A robot's suspension arms swing on hardened sleeves between two frame plates. This part holds a sleeve in place and ties the plates together.

- The plates are 6 mm steel, inner faces 72 mm apart, with 16.4 mm holes in line.
- The sleeve is 72 mm long with a 16.25 mm bore. It must be clamped endwise, so that it can't turn.
- Wheel discs spin past on both sides, 55 mm from the middle between the plates. Nothing may touch them.
- Load: up to 5 kN across the part, shared by both plates.
- It goes in from the outer side, before the wheels, and must be held still while it is tightened.
- Mud, water and stones.
- 880 a year.

At 880 a year, a plain turned part in C45, zinc plated, is the sensible choice.

The shank is 16 mm, a free fit in plates and sleeve. In double shear 5 kN gives 5,000 / (2 × 201) = 12 MPa. Since shear is the main load, a thin 8 mm nut is enough to clamp the sleeve. It goes on with thread-locking compound, for a plain nut would shake loose, free the sleeve and move towards the wheel disc. The M16 × 1.5 thread is 12 mm long and ends inside the far plate, so the plane between plate and sleeve is full shank.

The wheels leave 13 mm outside each plate. The head uses 9 mm, in two steps of 24 and 30 mm diameter, and clears the disc by 4 mm. The threaded end stands out 9.5 mm, 1.5 mm past the nut, and clears by 3.5 mm.

The head is round, with no corners for stones to catch. Two 4 mm holes, 5 mm deep, take a pin spanner that holds it during tightening. Mud will settle in them and in the groove under the rim, 3 mm wide and 3 mm deep. In the groove it does no harm; the holes must be picked clean before the spanner goes in again.

CAD program (build123d, mm):

```python
"""Capped pin."""

import math
from build123d import *

PLATE_U = 36
PLATE_T = 6
FACE_U = PLATE_U + PLATE_T
PIN_D = 16


def contour(start, steps, edge, sign):
    """Corners (r, z) of a run of (diameter, end) steps; every corner that stands out is broken."""
    points, z = [], start
    for k, (d, end) in enumerate(steps):
        r = d / 2
        rise, fall = (min(edge, sign * (r - steps[n][0] / 2)) if 0 <= n < len(steps) else edge for n in (k - 1, k + 1))
        points += [(r - sign * rise, z), (r, z + edge)] if d and rise > 0 else [(r, z)]
        points += [(r, end - edge), (r - sign * fall, end)] if d and fall > 0 else [(r, end)]
        z = end
    return [p for p, before in zip(points, [None, *points]) if not before or math.dist(p, before) > 1e-6]


def half_section(start, outside, inside=None, edge=0.5):
    """Half section of a turned piece; a step of diameter 0 inside is solid."""
    points = contour(start, outside, edge, 1) + contour(start, inside or [(0, outside[-1][1])], edge, -1)[::-1]
    with BuildSketch(Plane.XZ) as section:
        Polygon(*points, align=None)
    return section.sketch


CAP, PIN_TIP, PIN_EDGE = [(24, FACE_U + 3), (30, FACE_U + 9)], 9.5, 1  # heads pass 4 behind the wheels, and tips 3.5
CAPPED_PIN = (-FACE_U - PIN_TIP, [(PIN_D, FACE_U), *CAP], None, PIN_EDGE)
SPANNER_HOLES = {30: 4, 48: 6}  # by the size of the head
profile = CAPPED_PIN

d, top = profile[1][-1]
with BuildPart() as pin:
    revolve(half_section(*profile), Axis.Z)
    with Locations(*[(s * 0.27 * d, 0, top) for s in (1, -1)]):
        Hole(SPANNER_HOLES[d] / 2, SPANNER_HOLES[d] + 1)

result = pin.part
```
